A drone's hydrogen cylinder lies level in open saddles under two bands, and something must keep it from sliding forward in a bump. The full cylinder with its regulator weighs 4.9 kg; allow 5 g, or 240 N. It is 183 mm in diameter, and its front dome is half an ellipsoid 62 mm long.

Take the point on the cylinder's axis where that dome begins as datum. The deck's top face lies 59 mm below it. M3 threads in the deck are 101 mm to each side, 68 and 84 mm behind the datum. Crews lift the cylinder straight up without tools, so nothing may catch it on the way. We build 100 a year.

To let the cylinder lift out, the stop may touch the dome only below its widest level. It is therefore a half-elliptical bow, 18 mm high and 3 mm thick, whose top edge lies 24 mm below the axis. The inner half-axes are 90 and 61.5 mm. At the top edge the dome measures 88.3 and 59.8 mm, so the cylinder can creep 1.7 mm before it meets the front of the bow. How far the contact then spreads along the bow is to be tested.

Side plates slope back and down to two feet, each held by two M3 x 10 screws. Each side takes 120 N. The dome leans 10° where it meets the front of the bow, so without friction it also presses each side down with 22 N, 122 mm ahead of the foot. At the front of its foot the plate is 3 mm thick and 23 mm high, and the pull acts up to 23 mm above its middle: 2.8 N·m, and 2.7 N·m more from the 22 N, or about 22 MPa with the direct pull, under half of PA12's 48 MPa.

The feet are 6 mm thick, twice as thick as the plates. The pull acts 35 mm above the deck, so in all 6.9 N·m tips each foot about its front edge and loads the rear screw, 23 mm behind that edge, with about 275 N. The screw stands 8 mm from the plate: 2.2 N·m on 15 mm of the foot. A foot 3 mm thick would bend at 98 MPa, twice what PA12 bears; 6 mm brings this down to 24 MPa, about half of what it bears. Through such a foot the M3 x 10 screws reach 4 mm below the deck's top face.

The curved bow, sloping sides and flat feet come out of the powder in one piece. A mould would not pay at 100 a year.

The part in CadQuery (millimetres):

```python
"""Cylinder stop. Catches the front dome below its middle, so that the cylinder still lifts out.
The brief's datum is at (0, 276, 524) here; +Y points forward and Z up."""

import cadquery as cq

CLEAR = {3: 3.4, 4: 4.5, 5: 5.5, 6: 6.6}
ARM_Z = 438
FRAME_H, DECK_T = 50, 2
UPPER_DECK_Z = ARM_Z + FRAME_H / 2
FRAME_TOP = UPPER_DECK_Z + DECK_T
CYLINDER_L = 551
CYLINDER_Y = -183
CYLINDER_DOME = 62
NECK_L = 30
BOW_Z, BOW_T, BOW, BOW_SCREW_X, BOW_SCREW_Y = (482, 500), 3, (90, 61.5), 101, (192, 208)  # a bow round the cylinder's front dome
BOW_FOOT_T = 6  # the rear screws bend the feet; takes M3 x 10
FAR = 800

BOW_SCREWS = [(side * BOW_SCREW_X, y) for y in BOW_SCREW_Y for side in (1, -1)]
SHOULDER_Y = CYLINDER_Y + CYLINDER_L - NECK_L - CYLINDER_DOME

(low, high), (across, along), start, end = BOW_Z, BOW, BOW_SCREW_Y[0] - 7, BOW_SCREW_Y[1] + 7

rear = cq.Workplane("XY", origin=(0, SHOULDER_Y - FAR, low)).box(FAR, FAR, high - low, centered=(True, False, False))
bow = (
    cq.Workplane("XY", origin=(0, SHOULDER_Y, low))
    .ellipse(across + BOW_T, along + BOW_T)
    .end()
    .ellipse(across, along)
    .extrude(high - low)
    .cut(rear)
)

for side in (1, -1):
    arm = (
        cq.Workplane("YZ")
        .workplane(offset=side * (across + BOW_T / 2) - BOW_T / 2)
        .polyline([(start, FRAME_TOP), (end, FRAME_TOP), (SHOULDER_Y, low), (SHOULDER_Y, high), (end + 20, high), (start, FRAME_TOP + 2 * BOW_T)])
        .close()
        .extrude(BOW_T)
    )
    foot = (
        cq.Workplane("XY", origin=(0, 0, FRAME_TOP))
        .center(side * (across + BOW_SCREW_X + 5) / 2, (start + end) / 2)
        .rect(BOW_SCREW_X + 5 - across, end - start)
        .extrude(BOW_FOOT_T)
    )
    bow = bow.union(arm).union(foot)

holes = (
    cq.Workplane("XY", origin=(0, 0, FRAME_TOP))
    .pushPoints(BOW_SCREWS)
    .circle(CLEAR[3] / 2)
    .extrude(BOW_FOOT_T)
)

result = bow.cut(holes)
```
